A small gearbox in a toy-priced robot cleaner needs its middle shaft, upright and turning at about 290 rpm. Heights are from the lower bearing's upper face.

- Plain bearings with 2.1 mm holes: the lower from -2.7 to 0, closed below by the robot's base; the upper from 8.7 to 11.3.
- A nylon worm wheel with its pinion, bored 1.94 mm, occupies 0.1 to 8.0. It goes on from below and must not creep upwards.
- A nylon take-off gear, with a blind bore of 1.94 mm from 11.5 to 17.4, is pressed on above the upper bearing after the case is closed.
- Torque: 38 mN m at most, for a second, when the motor stalls.
- Upward thrust must be taken at the upper bearing, with little end play.
- 200,000 a year.

The gears' bores call for a 2 mm shaft. At the stall it sees at most 16 x 38 / (π x 2³) = 24 MPa in torsion. The teeth bend it harder: 38 mN m is 10.9 N at the pinion's pitch radius of 3.5 mm and 6.3 N at the wheel's of 6 mm, in all 17.2 / cos 20° = 18.3 N. Even if all of it pushed one way at mid-span, with 11.35 mm between the bearings' middles, that would be 18.3 x 11.35 / 4 = 52 N mm, or 32 x 52 / (π x 2³) = 66 MPa. Together they make √(66² + 3 x 24²) = 78 MPa. Low-carbon wire yields at some 200 MPa or more, so it is enough.

The worm wheel needs a shoulder above it, and the shaft needs a thrust face. One collar does both: 3.2 mm across and 0.6 mm thick, it starts at height 8.0, where the wheel stops, and ends at 8.6, 0.1 mm under the upper bearing. Turning it would mean cutting away a 3.2 mm bar for most of its length. At this volume the collar is upset from 2 mm wire in a header.

The shaft is 20 mm long, from -2.6 to 17.4. Its top meets the end of the take-off gear's bore, which fixes that gear's height. Chamfers of 0.3 mm at both ends lead it into bearings and gears.

The model, in CadQuery:

```python
"""Layshaft, upright. Its lower end is at z = 0, which is the brief's height -2.6; LAY_Z and CASE_SPLIT are heights above the ground under the robot."""

import cadquery as cq

LAY_D = 2
LAY_Z = 26.7
LAY_L = 20
LAY_COLLAR = (3.2, 0.6)
CASE_SPLIT = 35.6
WHEEL_FACE = 3.4
WHEEL_TOP = CASE_SPLIT + WHEEL_FACE / 2


def shaft_profile(d, length, collar=None, at=0):
    """A pin with chamfered ends, and a collar that begins that far along it."""
    ring = [(d / 2, at), (collar[0] / 2, at), (collar[0] / 2, at + collar[1]), (d / 2, at + collar[1])] if collar else []
    return [(0, 0), (d / 2 - 0.3, 0), (d / 2, 0.3), *ring, (d / 2, length - 0.3), (d / 2 - 0.3, length), (0, length)]


LAYSHAFT = (LAY_D, LAY_L, LAY_COLLAR, WHEEL_TOP - LAY_Z)


def shaft(*sizes):
    return (
        cq.Workplane("XZ")
        .polyline(shaft_profile(*sizes))
        .close()
        .revolve(360, (0, 0, 0), (0, 1, 0))
    )


result = shaft(*LAYSHAFT)
```
